Trays are set by hand onto the table of a filling machine, dozens of times a day. A strip along each side guides the tray into place.

Requirements, measured from the tray's side edge:
- Two M4 threads in the table, 146 mm apart, lie 9.7 mm outside the edge.
- The table reaches 19.5 mm outside the edge and is 202 mm long there, centred on the threads.
- The gap to the tray is set at assembly, to about 0.2 mm. The strip must shift by at least 2 mm either way.
- The tray comes down from above, up to 2 mm off line, and must find its own way in. Its foot has a 1 mm chamfer.
- Screw heads, 7.6 mm across and 2.2 mm high, stay below the top.
- Hands push the tray sideways with up to 50 N.
- Oil and alcohol are wiped off daily; the tray, which is acetal, must not be scratched.
- 600 a year.

The tray rubs on this strip at every change, so I take acetal: it does not scratch and stands up to oil and alcohol. Against the tray's own acetal it slides and wears worse than against metal, with a friction of up to about 0.4. That still lets the tray slide down a 45° chamfer, and the slots let the strip be reset as it wears. A flat piece like this is routed from sheet.

It is 202 mm long, the full length of the table there, and 19 mm wide. A 2 mm chamfer runs round the top. With the tray's own 1 mm it catches a tray that comes down 2 mm off line.

The two screw holes are slots across the width, 4.5 mm wide with 5 mm between their end centres, so the strip shifts 2.5 mm either way. Pockets 8 mm wide and 2.5 mm deep follow the slots and sink the 2.2 mm heads. Of the 6 mm thickness, 3.5 mm remains under the heads. A push of 50 N at the very end of the strip, 101 mm from its middle, puts 50 × (101 + 73) / 146 = 60 N on the nearer screw. At a friction of 0.2 that needs 300 N of clamping force, which an M4 screw gives. The strip has no other holes. The table has no thread beneath it between the two screws, so a plain hole there would hold nothing and only collect oil.

The model, in OpenSCAD:

```openscad
// Side fence. x runs along the strip from its middle, y across it, and z up from the table.
//
// The strip fits either side of the tray, whose edge lies 9.7 mm from the strip's middle line.

$fn = 96;

WING_FROM = -77;
WING_TO = 125;
FENCE_W = 19;
FENCE_T = 6;
FENCE_SLOT = 5;
FENCE_SINK = 2.5;
SIDE_FENCE_L = WING_TO - WING_FROM;
SIDE_FENCE_HOLES = 146;
FENCE_LEAD_IN = 2;
CLEAR = 4.5;      // M4
COUNTERBORE = 8;  // M4
eps = 0.01;

// A slot across the strip, with its ends' centres FENCE_SLOT apart.
module slot(width, height) {
    linear_extrude(height)
        hull()
            for (y = [-1, 1] * FENCE_SLOT / 2)
                translate([0, y]) circle(d = width);
}

// A rounded strip with its top edge chamfered.
module strip(length) {
    r = FENCE_LEAD_IN + 1;
    hull()
        for (x = [-1, 1] * (length / 2 - r), y = [-1, 1] * (FENCE_W / 2 - r))
            translate([x, y, 0]) {
                cylinder(r = r, h = FENCE_T - FENCE_LEAD_IN);
                cylinder(r = r - FENCE_LEAD_IN, h = FENCE_T);
            }
}

// A locating strip, set against the tray in its slots.
module fence(length, holes) {
    difference() {
        strip(length);
        for (x = [-1, 1] * holes / 2) {
            translate([x, 0, -eps])
                slot(CLEAR, FENCE_T + 2 * eps);
            translate([x, 0, FENCE_T - FENCE_SINK])
                slot(COUNTERBORE, FENCE_SINK + eps);
        }
    }
}

fence(SIDE_FENCE_L, SIDE_FENCE_HOLES);
```
